Job: cushion the last millimetres when a slide's carriage overruns its far end with the motor dead. 1,200 a year.
- It is fixed to an upright steel block 33 wide, by two M3 on the vertical, 15 above and below the screw's axis.
- The block's front reaches 18 above the axis. A deck passes over at 23 above it.
- Guide blocks pass on both sides with 38 between them, so the pad must keep inside that even at its widest.
- A flat aluminium face 36 wide strikes it, with a 26 mm hole round the screw.
- 59 kg arrive at 0.5 m/s, 7.4 J. Metal must not meet metal.
- The 16 mm screw turns in the middle and must not rub.
- At most 12 mm of length is free for it.

The space is tall and narrow, so the pad is a 43 mm disc cut by upright flats 36 apart. At rest that leaves 1 mm to each guide block and 1.5 mm under the deck; how far it bulges when squeezed has to be tested.

It is moulded in polyurethane, which takes 7.4 J and springs back. The thickness is 10 mm. The two M3 button heads are sunk onto a 3 mm web and are 1.65 high, so the pad can give 5.35 mm before the carriage reaches steel. Stopping in that distance means 1.4 kN on average; the peak depends on the grade's stiffness and has to be measured.

At rest the 20 mm hole clears the screw by 2 mm all round. Squeezing the pad narrows it, so the test must also show that it stays clear of the turning screw.

Pockets 6.5 deep in the back, between walls of 2.8 and ribs of 2.2, keep the sections even for moulding and leave the striking face closed. The outline and holes have 1° of draft, so the pad leaves the mould from its flat back.

The part in CadQuery (millimetres):

```python
"""Far buffer: z runs along the screw's axis, from the pad's back toward the carriage, and y is up."""

import math
import cadquery as cq

CLEAR = {3: 3.4, 4: 4.5, 5: 5.5}  # clearance holes
CBORE = {3: 6.2, 4: 8}  # counterbores; the M3 one takes the button heads
FLANGE_D = 48
BUFFER_T, BUFFER_BORE, DRAFT = 10, 20, 1
BUFFER_WEB = 3
FAR_BUFFER_D, FAR_BUFFER_FLATS = 43, 36
FAR_BUFFER_PITCH = 30
CORE_RIB, CORE_R, CORE_DEEP = 2.2, 0.6, 6.5  # cored from behind
FAR_CORE_WALL = 2.8
FAR_RIBS = (25, 155)


def polar(diameter, angles):
    return [(diameter / 2 * math.cos(math.radians(a)), diameter / 2 * math.sin(math.radians(a))) for a in angles]


FAR_BUFFER_SCREWS = polar(FAR_BUFFER_PITCH, (90, 270))


def flatted(diameter, wide, high):
    """A disc between flats."""
    return cq.Sketch().circle(diameter / 2).rect(wide, high, mode="i")


def cores(diameter, flats, screws, wall, ribs):
    """The pockets in a buffer's back, between its holes and ribs at the given angles."""
    plan = (
        flatted(diameter - 2 * wall, flats - 2 * wall, diameter + 1)
        .circle(BUFFER_BORE / 2 + wall, mode="s")
        .push(screws)
        .circle(CBORE[3] / 2 + wall, mode="s")
        .reset()
    )
    for angle in ribs:
        plan = plan.rect(FLANGE_D, CORE_RIB, angle=angle, mode="s")
    outlines = plan.clean().reset().wires().vals()
    return (
        cq.Workplane("XY")
        .newObject(outlines)
        .toPending()
        .offset2D(-CORE_R)
        .offset2D(CORE_R)
        .extrude(CORE_DEEP, taper=DRAFT)
    )


def buffer(diameter, flats, screws, wall, ribs):
    """A moulded pad on z = 0 with sunk screws."""
    holes = (
        cq.Workplane("XY")
        .circle(BUFFER_BORE / 2)
        .pushPoints(screws)
        .circle(CLEAR[3] / 2)
        .extrude(BUFFER_T, taper=-DRAFT)
    )
    counterbores = (
        cq.Workplane("XY")
        .workplane(offset=BUFFER_WEB)
        .pushPoints(screws)
        .circle(CBORE[3] / 2)
        .extrude(BUFFER_T - BUFFER_WEB, taper=-DRAFT)
    )
    return (
        cq.Workplane("XY")
        .placeSketch(flatted(diameter, flats, diameter + 1))
        .extrude(BUFFER_T, taper=DRAFT)
        .cut(holes)
        .cut(counterbores)
        .cut(cores(diameter, flats, screws, wall, ribs))
    )


result = buffer(FAR_BUFFER_D, FAR_BUFFER_FLATS, FAR_BUFFER_SCREWS, FAR_CORE_WALL, FAR_RIBS)
```
